A servo's aluminium middle case needs a seal at each end, where it meets a plastic neighbour, against mud, puddles and rinsing. Measured inward from the body's outline (a 63 mm disc between flats 32.4 mm apart, corners R0.8), the case wall runs from 0 to 1.7 mm, with grooves 0.5 mm deep in its outer face, and the plastic neighbour has a raised step that starts at 1.8 mm. At the lower end a notch for the lead, 7 mm wide and 3.6 mm high, interrupts the wall; the rubber neck of the lead's strain relief, 4.1 mm high when free, fills it. The step meets the case at the four screw corners and leaves a gap of 0.65 mm outside it, four corner screws supply about 200 N each for the whole stack, and 60,000 seals are needed a year.

The seal has to press on a narrow strip of metal: between the groove bottoms at 0.5 mm and the inner edge at 1.7 mm. A round bead of 0.85 mm, centred 1.15 mm in from the outline, covers 0.73 to 1.58 mm and so stays clear of both. In the 0.65 mm gap it is squeezed by 0.2 mm, or 24%. Over the notch the lower seal's bead presses on the rubber neck instead: together they are 4.95 mm high and have 4.25 mm of room, so they are squeezed by 0.7 mm, or 14%.

A bead alone would be a limp ring that could roll out of place during assembly. A flat web of 0.55 mm carries it. The web's inner edge follows the step at 1.8 mm, which locates it, and its outer edge stays 0.2 mm inside the outline. Being 0.1 mm thinner than the gap, the web takes none of the screws' force, which all goes to bead and step; only over the notch does the soft neck bear on the web too.

It is moulded in nitrile rubber, which stands water and gear grease. The mould parts at mid-thickness, so the flash stays off the two sealing crests.

CAD program (CadQuery, mm):

```python
"""Gasket."""

import math

import cadquery as cq

BODY_R, BODY_W, CORNER_R = 31.5, 32.4, 0.8
RIM = 0.1
SPIGOT = 1.8
GASKET_WEB, BEAD, BEAD_INSET = 0.55, 0.85, 1.15  # a flat web with a round sealing bead


def plan(inset, corner=CORNER_R):
    r = BODY_R - inset
    h = BODY_W / 2 - inset
    # ends of the flats, and the points where the corners run into the round sides
    x = math.sqrt((r - corner) ** 2 - (h - corner) ** 2)
    tx = x * r / (r - corner)
    ty = (h - corner) * r / (r - corner)
    return (
        cq.Workplane("XY")
        .moveTo(-x, h)
        .lineTo(x, h)
        .tangentArcPoint((tx, ty), relative=False)
        .threePointArc((r, 0), (tx, -ty))
        .tangentArcPoint((x, -h), relative=False)
        .lineTo(-x, -h)
        .tangentArcPoint((-tx, -ty), relative=False)
        .threePointArc((-r, 0), (-tx, ty))
        .tangentArcPoint((-x, h), relative=False)
        .close()
    )


def cord_along(inset, d):
    """A round cord that follows the body's outline."""
    path = plan(inset, CORNER_R + SPIGOT - inset)
    wire = path.val()
    start = cq.Plane(
        origin=wire.positionAt(0), xDir=(0, 0, 1), normal=wire.tangentAt(0)
    )
    return cq.Workplane(start).circle(d / 2).sweep(path)


gasket = (
    plan(2 * RIM)
    .extrude(GASKET_WEB / 2, both=True)
    .cut(plan(SPIGOT).extrude(GASKET_WEB, both=True))
    .union(cord_along(BEAD_INSET, BEAD))
)

result = gasket
```
